Two circuit boards need a seat above the battery of an indoor robot, and the 4.8 kg pack must be kept from jumping at door sills. Measure from the pack's centre on the chassis's top face, x across, y rearward. The pack is 150 mm wide and 240 long, its top is 75.5 mm up, and foam strips on it are squeezed to 3.5 mm. It enters from below through an opening 153 mm wide.

The chassis has M5 threads at (±90, ±78) for the shelf, and at (±90, ±50) for the screws that hold the battery's cradle from below. Fixed pivot forks begin at x = ±100, between y = −100 and −56, and moving arms at x = ±109. One board has M3 mounts at (±68, −16 and 94), the other at (±50, −88 and −28). A year's need is 1,500.

The shelf has to bridge the pack and come down beside it, so I fold a hat section from one strip of sheet: foot, wall, top, wall, foot. Four bends need no welding and no dedicated tool.

The underside of the top lies at 75.5 + 3.5 = 79 mm, which gives the foam its squeeze. The walls are 151 mm apart inside, 0.5 mm clear of the pack on each side. The feet reach x = ±98, 2 mm short of the pivot forks and 11 mm short of the moving arms, and have 6 mm holes over the shelf's M5 threads. A second row of 6 mm holes lies at y = ±50, over the threads for the cradle's screws.

Two-millimetre DC01 folds at a 2 mm inside radius and is thick enough to clinch standoffs into, so the eight board mounts are plain 4.2 mm holes. At 200 mm the shelf is just long enough for the rearmost mounts, with 6 mm from their centres to its edge. Zinc plating suits the dry inside of the base.

The model, in build123d:

```python
"""Board shelf. Bridges the battery and carries the boards."""

from build123d import *

PLATE = 5
CHASSIS_T = 8
CHASSIS_Z = 39
CHASSIS_TOP = CHASSIS_Z + CHASSIS_T
SHEET = 2
BATTERY = (150, 240, 80)  # 7 x 12 cells of 18650
PAD_FITTED = 3.5
BATTERY_Z = CHASSIS_Z + PAD_FITTED
SHELF_Z, SHELF_HALF, SHELF_L, SHELF_FOOT = BATTERY_Z + BATTERY[2] + PAD_FITTED, 77.5, 200, 98
SHELF_SCREW, CRADLE_SCREW = (90, 78), (90, 50)  # the shelf's screws, from above, and the battery cradle's, from below
POWER_BOARD = (146, 120)
POWER_BOARD_Y = 39
MOTION_BOARD = (110, 70)
MOTION_BOARD_Y = -58
UP = (Align.CENTER, Align.CENTER, Align.MIN)
SIDES = (-1, 1)


def both(points):
    """Each point, and its twin on the other side."""
    return [(s * p[0], *p[1:]) for p in points for s in SIDES]


def four(x, y):
    return both([(x, -y), (x, y)])


def symmetric(half):
    """The points of a right half, then their mirror images in reverse order."""
    return [*half, *((-x, y) for x, y in reversed(half) if x)]


def bores(points, d, depth=PLATE, z=0):
    """Upright holes; a tapped hole is drawn at its major diameter."""
    with BuildPart() as holes:
        with Locations(*[(x, y, z) for x, y in points]):
            Cylinder(d / 2, depth, align=UP)
    return holes.part


def around(centres, dx, dy):
    """A rectangular pattern about each centre; a pitch of 0 leaves a single row."""
    return [(x + i, y + j) for x, y in centres for i in sorted({-dx / 2, dx / 2}) for j in sorted({-dy / 2, dy / 2})]


def board_holes(size, y=0):
    return around([(0, y)], size[0] - 10, size[1] - 10)


def folded(plane, points, thickness, length, radius=0):
    """A strip whose middle line runs through the points, bent at an inside radius of one thickness, or at the one given."""
    radius = radius or thickness
    line = [Vector(p) for p in points]
    ways = [(b - a).normalized() for a, b in zip(line, line[1:])]
    mitres = [Vector(0, 0, 1).cross(a + b) * (thickness / 2 / (1 + a.dot(b))) for a, b in zip([ways[0], *ways], [*ways, ways[-1]])]
    left, right = ([at + mitre * s for at, mitre in zip(line, mitres)] for s in (1, -1))
    with BuildPart() as strip:
        with BuildSketch(plane) as section:
            Polygon(*right, *reversed(left), align=None)
            for k, (into, out) in enumerate(zip(ways, ways[1:]), 1):
                inner, outer = (left[k], right[k]) if into.cross(out).Z > 0 else (right[k], left[k])
                fillet(section.vertices().sort_by_distance(inner)[0], radius)
                fillet(section.vertices().sort_by_distance(outer)[0], radius + thickness)
        extrude(amount=length / 2, both=True)
    return strip.part


SHELF_STANDOFFS = board_holes(POWER_BOARD, POWER_BOARD_Y) + board_holes(MOTION_BOARD, MOTION_BOARD_Y)

mid, top, wall = SHEET / 2, SHELF_Z - CHASSIS_TOP + SHEET / 2, SHELF_HALF - SHEET / 2
with BuildPart() as shelf:
    add(folded(Plane.XZ, symmetric([(SHELF_FOOT, mid), (wall, mid), (wall, top)]), SHEET, SHELF_L))
    add(bores(four(*SHELF_SCREW) + four(*CRADLE_SCREW), 6), mode=Mode.SUBTRACT)
    add(bores(SHELF_STANDOFFS, 4.2, z=top - mid), mode=Mode.SUBTRACT)

result = shelf.part
```
